A robot's front castors hang on a rocking beam, and on each side a preloaded spring must press on the beam through this part, but only once the beam rises from level; 100 are needed a year. Measured upward from the level beam's top, the part passes a 16.5 mm hole in a plate at z 19 to 24, and a fixed bridge has its underside at z 79, its top at z 82 and a 10.5 mm hole. The coil spring between part and bridge is 34 outside and 25 inside, 48 long at its 520 N preload, 32.5 N/mm, and solid at about 32; the beam rises 6 mm at most while tilting 3°, or drops away, when the preload must stay caged, and the level setting must be adjustable from above.

It is a round, stepped part that slides under load, so it is turned from C45 bar.

- **Foot:** 16 in diameter, with 0.25 mm a side in the plate's hole. Its end is rounded to 5, so that it doesn't dig in as the beam tilts.
- **Collar:** 36 wide and 4 thick, with its upper face at z 31, exactly 48 below the bridge. It carries the whole spring and clears the plate by 3.
- **Guide:** 23 in diameter, 1 mm a side inside the coil. Its shoulder at z 71 meets the bridge after 8 mm, beyond the 6 needed and with the spring still 40 long.
- **Stem:** M10, up to z 104. A lock nut above the bridge cages the preload when the beam drops, and sets the foot to just touch. 520 N on 58 mm² is only 9 MPa.
- **Socket:** a 5 mm hexagon in the top holds the plunger while the lock nut is turned.

CAD program (build123d, mm):

```python
"""Plunger. Its foot stands on the rocker. The lock nut on its stem takes the spring's preload, and is set so that the foot just touches with the rocker level; a key in the stem's socket holds against it."""

from build123d import *

PLUNGER_LIFT = 8
PLUNGER_L, PLUNGER_FOOT, PLUNGER_COLLAR, PLUNGER_GUIDE, PLUNGER_STEM = 104, (16, 27), (36, 4), 23, (10, 25)  # length; diameter and length of foot, collar and thread, and diameter inside the spring
PLUNGER_SOCKET, PLUNGER_PILOT = (5.05, 5), (5.2, 7)  # size and depth of the socket for a 5 mm hexagon key (ISO 2936), and of the hole it is broached in
SPRING_L = 48
SPRING_SEAT = PLUNGER_FOOT[1] + PLUNGER_COLLAR[1]


def rounded(points, radii):
    """A polygon with rounded corners; one radius for all, or one for each."""
    radii = radii if isinstance(radii, (list, tuple)) else [radii] * len(points)
    face = Face(Wire.make_polygon(points))
    if face.normal_at().Z < 0:
        face = Face(Wire.make_polygon(points[::-1]))
    for point, radius in zip(points, radii):
        if radius:
            face = face.fillet_2d(radius, [face.vertices().sort_by_distance(point)[0]])
    return face


def at_z(z):
    return Plane.XY.offset(z)


def turned(points, radii=0):
    """A piece of the lathe from its half section (radius, z)."""
    with BuildPart() as piece:
        with BuildSketch(Plane.XZ):
            add(rounded(points, radii))
        revolve(axis=Axis.Z)
    return piece.part


foot, collar, guide, stem = PLUNGER_FOOT[0] / 2, PLUNGER_COLLAR[0] / 2, PLUNGER_GUIDE / 2, PLUNGER_STEM[0] / 2
low, shoulder = PLUNGER_FOOT[1], SPRING_SEAT + SPRING_L - PLUNGER_LIFT
with BuildPart() as plunger:
    add(turned([(0, 0), (foot, 0), (foot, low), (collar, low), (collar, SPRING_SEAT), (guide, SPRING_SEAT), (guide, shoulder - 1), (guide - 1, shoulder), (stem, shoulder),
                (stem, PLUNGER_L - 1), (stem - 1, PLUNGER_L), (0, PLUNGER_L)], [0, 5] + [0] * 10))
    with Locations((0, 0, PLUNGER_L)):
        Hole(PLUNGER_PILOT[0] / 2, PLUNGER_PILOT[1])
    with BuildSketch(at_z(PLUNGER_L)):
        RegularPolygon(PLUNGER_SOCKET[0] / 2, 6, major_radius=False)
    extrude(amount=-PLUNGER_SOCKET[1], mode=Mode.SUBTRACT)

result = plunger.part
```
